Where the inner boom of a tunnel sprayer slides out of the outer one, this part fills the gap on each of the four sides. The gap is 15 mm and the inner section's narrowest flat is 148 mm wide; the outer walls have six 6.6 mm holes, at -50, 0 and 50 mm along and 40 mm to either side, for M6 x 25 screws through the 15 mm top and bottom walls and M6 x 20 through the 8 mm sides, and on top and bottom two steel bars 12 mm thick stand 170 mm apart to stop it from being dragged along. The worst load is 88 kN, sliding at 100 mm/s over 2 m in dust and water, and 240 are needed a year.

A plastic that slides on painted steel without grease, and ignores water, suits this place. I choose acetal, sawn from flat bar, then drilled and tapped.

The block is 170 x 140 mm. On top and bottom its length fills the space between the steel bars, so they take the drag and the screws don't. The sides have no bars; the load there is lighter, and the screws take the drag. Its width stays on the flat of the inner section. The worst load gives 88,000 / 23,600 = 3.7 MPa, which is gentle for acetal at rest. Sliding at 0.1 m/s it makes 0.37 MPa m/s, over three times the 0.1 or so that dry acetal bears without pause. A 2 m stroke lasts only 20 s, and at a friction of 0.25 its 88 x 0.25 x 2 = 44 kJ warm the 18 kg of 8 mm steel wall that it rubs by some 5 K. So single strokes are all right, but under the worst load the boom must rest between them and not run to and fro.

It is 14 mm thick, which leaves 1 mm of play in the gap and can be skimmed to suit each pair of booms. It stands 2 mm above the bars, and that is its wear allowance. Six M6 threads take the screws from outside. They reach 10 or 12 mm in, so their ends stay below the sliding face. One size serves all four sides.

The model, in build123d:

```python
"""Boom mouth pad."""

from collections import namedtuple
from functools import cache
from build123d import *

Pad = namedtuple("Pad", "long wide screw sunk tapped")  # screw, sunk: for another kind of pad, not used here; tapped: the M6 screws that hold this one
PAD_T = 14
BOOM_PAD = Pad(170, 140, 8, [(x, y) for x in (-50, 50) for y in (-30, 30)], [(x, y) for x in (-50, 0, 50) for y in (-40, 40)])


class Block(BasePartObject):
    """A box between limits in x, y and z; r rounds the edges along one axis."""

    def __init__(self, xs, ys, zs, r=0, axis=Axis.Z, mode=Mode.ADD):
        limits = [sorted(v) if isinstance(v, (tuple, list)) else (-v / 2, v / 2) for v in (xs, ys, zs)]
        box = Solid.make_box(*[b - a for a, b in limits], Plane(tuple(a for a, _ in limits)))
        super().__init__(box.fillet(r, box.edges().filter_by(axis)) if r else box, mode=mode)


def mouth_pad(size):
    with BuildPart() as pad:
        Block(size.long, size.wide, (-PAD_T, 0))
        with Locations(size.tapped):
            Hole(6 / 2)
    return pad.part


@cache
def make_boom_mouth_pad():
    return mouth_pad(BOOM_PAD)


result = make_boom_mouth_pad()
```
